Each of a floor robot's two spinning mops has a gear box, open at the top. This part closes it and carries the motor.

Datum: the box's rim plane and the output axis; x toward the second gear, y clockwise from x as seen from above, heights upward, mm.
- Output sleeve: rises through the rim, 17.7 across there and 17.1 at height 25.6. A central boss ends it at 28.4. It turns at 183 rpm, pushing up with 3 N and sideways with about 6 N.
- Motor: stands upward at (7.3, 23.9), 24.4 across, 6.4 mm spigot, two M3 threads 17 apart.
- Loose upper ends of 2 mm gear pins: (18.1, 15.0) to height 1.4; (22.4, 0) to 0.6. The second pin's gear starts 3.7 below the rim.
- Box bosses at (−17.5, −12.2), (11.3, −19.6), (29.8, 24.1), 5.4 across, for 2.2 mm tapping screws.
- Box rim: its outline is a taut band round four circles, of radius 20.7 on the output axis, 13.6 on the motor's, 13.8 on the first pin and 14.9 on the second, together with the bosses.
- Robot's deck at 39.4.
- Grease inside, dust outside.
- 600,000 a year, two per robot.

This lid is also a bearing, because the sleeve needs support high above its gear. A tower rises from a 1.6 mm plate and encloses the sleeve. Its bore narrows from 18 at the rim to 17.4 at the sleeve's top. The sleeve has nearly the same taper, so the play stays near 0.27 and the bore still draws from the mould.

The tower's closed end is 28.6 above the rim, 0.2 beyond the sleeve's boss, and takes the 3 N thrust. Outside it is 21.6 across at its foot, which leaves 2 to the motor can.

At 6 N and 0.17 m/s, injection-moulded ABS is enough for plate and bearing together.

The motor centres in a 6.5 mm hole and is screwed from below. The second pin gets a boss 3.5 deep, so it is held close to its gear. The first pin's hole goes through the plate and is shut by a small cap, trimmed where the motor stands. Both pins are shut in. Three screws hold the lid.

The part in CadQuery (millimetres):

```python
"""Mop lid. x and y are the brief's, but z points down and the box's rim is at z = 62.6: a height in the brief is 62.6 - z."""

import math
import cadquery as cq

DRAFT = 1
SEAT_DRAFT = 0.7
THIN = 1.6
RUN = 0.2  # play of a moulded running fit, on a diameter
LEAD_IN = 0.3
SMALL_CLEAR = 2.5
SMALL_BOSS = 5.0
GEAR_PIN = 2.0
CAN_370_D = 24.4
CAN_370_BOSS = 6.4
CAN_370_PITCH = 17
MOP_STAGES = (0.5, 12, 44), (0.6, 12, 40), (0.8, 12, 44)  # 44.8 : 1
BOX_LID = 61
BOX_RIM = 62.6
BOX_GEAR_Z = 63, 66.3, 70.1
BOX_PIN_Z, PIN_CAP_D, PIN_CAP_H = (61.2, 62), 5, 1.2
TOWER_TOP = 32.4
TOWER_BORE = 18


def polar(r, angle, at=(0, 0)):
    return at[0] + r * math.cos(math.radians(angle)), at[1] + r * math.sin(math.radians(angle))


def bearing_to(a, b):
    return math.degrees(math.atan2(b[1] - a[1], b[0] - a[0]))


def meet(a, ra, b, rb, side):
    """The point ra from a and rb from b, left (1) or right (-1) of the line from a to b."""
    d = math.dist(a, b)
    return polar(ra, bearing_to(a, b) + side * math.degrees(math.acos((ra * ra + d * d - rb * rb) / (2 * ra * d))), a)


def hull(circles, z):
    """The outline of a band round circles (centre, radius), at height z."""
    outer = [max(circles, key=lambda c: c[0][0] * math.cos(t) + c[0][1] * math.sin(t) + c[1]) for t in (math.radians(k + 0.3) for k in range(360))]
    outer = [c for c, before in zip(outer, outer[-1:] + outer) if c is not before]
    ways = [bearing_to(a, b) - math.degrees(math.acos((ra - rb) / math.dist(a, b))) for (a, ra), (b, rb) in zip(outer, outer[1:] + outer[:1])]
    outline = cq.Workplane("XY", origin=(0, 0, z))
    for k, (c, r) in enumerate(outer):
        start = polar(r, ways[k - 1], c)
        middle = polar(r, ways[k - 1] + (ways[k] - ways[k - 1]) % 360 / 2, c)
        outline = outline.lineTo(*start) if k else outline.moveTo(*start)
        outline = outline.threePointArc(middle, polar(r, ways[k], c))
    return outline.close()


def centres(stage):
    """The centre distance of a stage (module, pinion's teeth, wheel's teeth)."""
    return stage[0] * (stage[1] + stage[2]) / 2


def wheel_tip(stage):
    return stage[0] * (stage[2] / 2 + 1)


def taper(depth, draft=DRAFT):
    return abs(depth) * math.tan(math.radians(draft))


def cone(d, z0, z1, draft=DRAFT, at=(0, 0)):
    """A disc, d across at z0, extruded to z1 and narrowing by the draft."""
    solid = cq.Solid.makeCone(
        d / 2,
        d / 2 - taper(z1 - z0, draft),
        abs(z1 - z0),
        cq.Vector(at[0], at[1], z0),
        cq.Vector(0, 0, math.copysign(1, z1 - z0)),
    )
    return cq.Workplane(obj=solid)


MOP_GEAR_2 = (centres(MOP_STAGES[2]), 0)
MOP_GEAR_1 = meet((0, 0), 23.5, MOP_GEAR_2, centres(MOP_STAGES[1]), 1)
MOP_AXES = [meet((0, 0), 25, MOP_GEAR_1, centres(MOP_STAGES[0]), 1), MOP_GEAR_1, MOP_GEAR_2, (0, 0)]
MOP_SCREWS = [polar(21.3, 215), polar(22.6, 300), polar(14.8, 38, MOP_GEAR_1)]


def box_room(axes, stages):
    return [(axes[0], 11.9), *[(c, wheel_tip(s) + 0.6) for c, s in zip(axes[1:], stages)]]


def motor_angle(axes):
    return bearing_to(axes[0], axes[1]) + 90


def motor_screws(axes):
    return [polar(s * CAN_370_PITCH / 2, motor_angle(axes), axes[0]) for s in (1, -1)]


def box_lid(axes, stages, screws):
    pin_hole = GEAR_PIN + 0.05
    boss_top = BOX_GEAR_Z[1] - 0.2
    band = [(c, r + THIN + 0.1) for c, r in box_room(axes, stages)]
    return (
        hull(band, BOX_RIM)
        .extrude(BOX_LID - BOX_RIM)
        .pushPoints(screws)
        .circle((SMALL_BOSS + 0.4) / 2)
        .extrude(BOX_LID - BOX_RIM)
        .pushPoints([axes[1]])
        .cskHole(pin_hole, pin_hole + 2 * LEAD_IN, 90)
        .pushPoints([axes[0]])
        .hole(CAN_370_BOSS + 0.1)
        .pushPoints(motor_screws(axes))
        .hole(3.2)
        .pushPoints(screws)
        .hole(SMALL_CLEAR)
        .union(cone(4.4, BOX_RIM, boss_top, at=axes[2]))
        .copyWorkplane(cq.Workplane("XY", origin=(0, 0, boss_top)))
        .pushPoints([axes[2]])
        .cskHole(pin_hole, pin_hole + 2 * LEAD_IN, 90, depth=boss_top - (BOX_PIN_Z[1] - 0.2))
    )


def make_mop_lid():
    pin_cap = cone(PIN_CAP_D, BOX_LID, BOX_LID - PIN_CAP_H, at=MOP_GEAR_1).cut(
        cone(CAN_370_D + RUN, BOX_LID, BOX_LID - PIN_CAP_H, -DRAFT, MOP_AXES[0])
    )
    return (
        box_lid(MOP_AXES, MOP_STAGES, MOP_SCREWS)
        .union(cone(21.6, BOX_LID, TOWER_TOP, SEAT_DRAFT))
        .cut(cone(TOWER_BORE, BOX_RIM, TOWER_TOP + THIN, SEAT_DRAFT))  # the sleeve's upper bearing
        .union(pin_cap)  # shuts the first gear's pin in
    )


result = make_mop_lid()
```
